Cargo on the drone rests on two rails, which keep it off the frame's flat plates and screws. Design the rail.

It lies along the top of a 6 mm side plate that is 380 mm long and supports it from end to end. Measured from the middle of that length: M5 screws come up through the plate at 172 mm each way and hold the rail down, reaching 6 mm above it. At 102 mm each way stands a cargo stop, a round spacer 16 mm across and 30 mm high. An M8 screw runs down through stop, rail and plate into a lashing eye underneath.

Each rail bears half of 100 kg, doubled in a hard landing: 981 N. Straps pull at the eyes, and cargo leans against the stops. Crates get dragged across the rails. The ends should be closed against dirt. Output is 200 rails a year.

The plate carries the rail everywhere, so bending hardly matters. What counts is the M8 screw, which squeezes the rail between stop and eye. A thin tube would flatten there. I take 20 mm round tube with a 5 mm wall, in 6061-T6: nearly as firm as solid bar, 80 g lighter at 380 mm, and with a 10 mm bore that a push-in plug closes. Its round top has no edge to catch a dragged crate.

A stop can't stand square on a round. Each gets a flat, 2 mm deep and 20 long, which makes a seat 12 mm wide and leaves 3 mm of wall at its thinnest. An 8.5 mm hole goes straight down through it for the screw.

The hold-down screws need threads only below, so the lower wall alone is tapped M5; its 5 mm give one diameter of thread. The rail is sawn from stock tube. Flats and stop holes are then milled in V-blocks, in one clamping. For the M5 holes the rail is turned over, and a pin through a stop hole sets its roll, so they line up.

CAD program (CadQuery, mm):

```python
"""Payload rail."""

import cadquery as cq

SIDES = (1, -1)
FRAME_HALF = 190
RAIL_D = 20
RAIL_WALL = 5
FRAME_SCREW_Y = 172
STOP_Y = 102
STOP_FLAT = 2
STOP_LAND = 20
STOP_HOLE = 8.5


def tube(d, wall, length):
    """A straight tube along y, about its middle."""
    return (
        cq.Workplane("XZ")
        .circle(d / 2)
        .circle(d / 2 - wall)
        .extrude(length / 2, both=True)
    )


RAIL_SCREWS = [(0, s * FRAME_SCREW_Y) for s in SIDES]
RAIL_STOPS, STOP_SEAT = [(0, s * STOP_Y) for s in SIDES], RAIL_D / 2 - STOP_FLAT

screw_holes = cq.Workplane("XY").pushPoints(RAIL_SCREWS).circle(5 / 2).extrude(-RAIL_D)
stop_lands = (
    cq.Workplane("XY")
    .workplane(offset=STOP_SEAT)
    .pushPoints(RAIL_STOPS)
    .rect(2 * RAIL_D, STOP_LAND)
    .extrude(RAIL_D - STOP_SEAT)
)
stop_holes = (
    cq.Workplane("XY")
    .pushPoints(RAIL_STOPS)
    .circle(STOP_HOLE / 2)
    .extrude(RAIL_D, both=True)
)

result = (
    tube(RAIL_D, RAIL_WALL, 2 * FRAME_HALF)
    .cut(screw_holes)
    .cut(stop_lands)
    .cut(stop_holes)
)
```
